A robot arm's dock has a spring pin that catches the arm. This piece closes the pin's chamber and lets the user park the pin open. Distances run outward from the dock's wall, along the pin's axis.

- Wall: 10.5 mm chamber, with M3 threads 9.5 mm to the left and right of it. The axis is 8 mm above the bench, and the wall is 16 mm high.
- Pin: 6 mm shank that must stop at the wall's plane after 5 mm of pull. A 4 mm stem continues outward.
- Cross pin through the stem: 2 x 10 mm, upright when locked, its centre at 2.2 mm. Pulled out and turned 90°, it must rest with the pin at least 4 mm back.
- Spring: 9 mm outside, pushes outward on this piece with 5 to 7 N.
- The pull ring's hub begins at 6.5 mm.
- Dry room, spills; 20 a year.

The cover has to be a lid, a stop and a two-position rest at once. A flat plate does all three, printed solid in ABS with its outer face up.

It is 28 x 14 mm, which covers both screws and stays within the wall's height. At 6 mm thick it leaves 0.5 mm to the ring's hub. The 4.4 mm centre hole passes the stem but stops the 6 mm shank.

An upright slot, 2.4 x 10.4 mm, lets the cross pin slide through. Pulled 5 mm, the cross pin clears the outer face by 0.2 mm and can turn. Across the slot is a groove 2 mm wide and 0.5 mm deep. The cross pin drops into it and can't turn back by itself. Its centre then lies at 6.5 mm, so the lock pin stays 4.3 mm back. The spring bridges the narrow slot on the inside.

The model, in FreeCAD:

```python
"""Lock cover."""

import FreeCAD as App
import Part
from FreeCAD import Vector

CLEAR = 3.4
PRINT_PLAY = 0.2
FLANGE_R = 4
STEM_D = 4
COVER_SIZE = (28, 14)
COVER_THICK = 6
COVER_SCREWS = 19
REST_DEEP = 0.5
CROSS_PIN = (2, 10)


def centred_box(length, width, height, z=0):
    """A box centred on the Z axis, with its underside at z."""
    return Part.makeBox(length, width, height, Vector(-length / 2, -width / 2, z))


cover = centred_box(*COVER_SIZE, COVER_THICK)
corners = [e for e in cover.Edges if e.BoundBox.ZLength > COVER_THICK / 2]
cover = cover.makeFillet(FLANGE_R, corners)

# the stem's hole, turned so that its seam falls in the cross pin's slot
stem = Part.makeCylinder(STEM_D / 2 + PRINT_PLAY, COVER_THICK)
cover = cover.cut(stem.rotated(Vector(0, 0, 0), Vector(0, 0, 1), 90))
for x in (-COVER_SCREWS / 2, COVER_SCREWS / 2):
    cover = cover.cut(Part.makeCylinder(CLEAR / 2, COVER_THICK, Vector(x, 0, 0)))
cover = cover.cut(centred_box(CROSS_PIN[0] + 2 * PRINT_PLAY, CROSS_PIN[1] + 2 * PRINT_PLAY, COVER_THICK))

# the cross pin's rest, across its slot
cover = cover.cut(centred_box(CROSS_PIN[1] + 2 * PRINT_PLAY, CROSS_PIN[0], REST_DEEP, COVER_THICK - REST_DEEP))

result = cover.removeSplitter()
Part.show(result)
```
